- Small wheel on the side of a pool robot. It keeps the panel off a wall, rolls as the side moves up or down it, and slides when the robot drives along it.
- Datum: the wheel's axis, which runs fore and aft.
- The side panel's outer face lies 6.5 mm outward; the wheel should stand 3 to 6 mm proud of it, through a slot 9 mm wide and 26 mm high.
- Two fork cheeks, inner faces 9.2 mm apart and each 3 mm thick, have 4.3 mm bearing slots that are open at the back.
- Behind them a pad of the frame stands 2.2 mm from the axis, with a 9.6 mm wide recess for the wheel.
- Push from the wall: up to 15 N, under water, with grit.
- One per robot, 30,000 a year.

A separate steel axle would be one more part to rust or lose, so wheel and axle are one acetal piece. Acetal runs without grease in the panel's plastic forks and on the frame's plastic pad, which takes the push from the wall, since the forks are open at the back.

The axle is 4 mm across and 16 mm long, so it fills both cheeks. It drops in from behind and the frame's pad then keeps it there with 0.35 mm of play in and out. At 15 N it bends at about 6 MPa.

The tread has a radius of 11 mm and stands 4.5 mm proud of the panel. It is 8.4 mm wide, 0.3 mm clear of the slot on each side. Its crown falls to a radius of 10 mm at the edges, which also gives the mould its draft, since the two plates part round the tread. A 2 mm web joins rim and axle, so no section is heavy.

The model, in CadQuery:

```python
"""Side wheel."""

import cadquery as cq

SIDE_WHEEL_R = 11

# Closed profile of (radius, z), revolved about z
result = (
    cq.Workplane("XZ")
    .polyline([(0, -8), (2, -8), (2, -1), (7.9, -1), (8, -4.2), (10, -4.2), (SIDE_WHEEL_R, 0), (10, 4.2), (8, 4.2), (7.9, 1), (2, 1), (2, 8), (0, 8)])
    .close()
    .revolve(360, (0, 0, 0), (0, 1, 0))
)
```
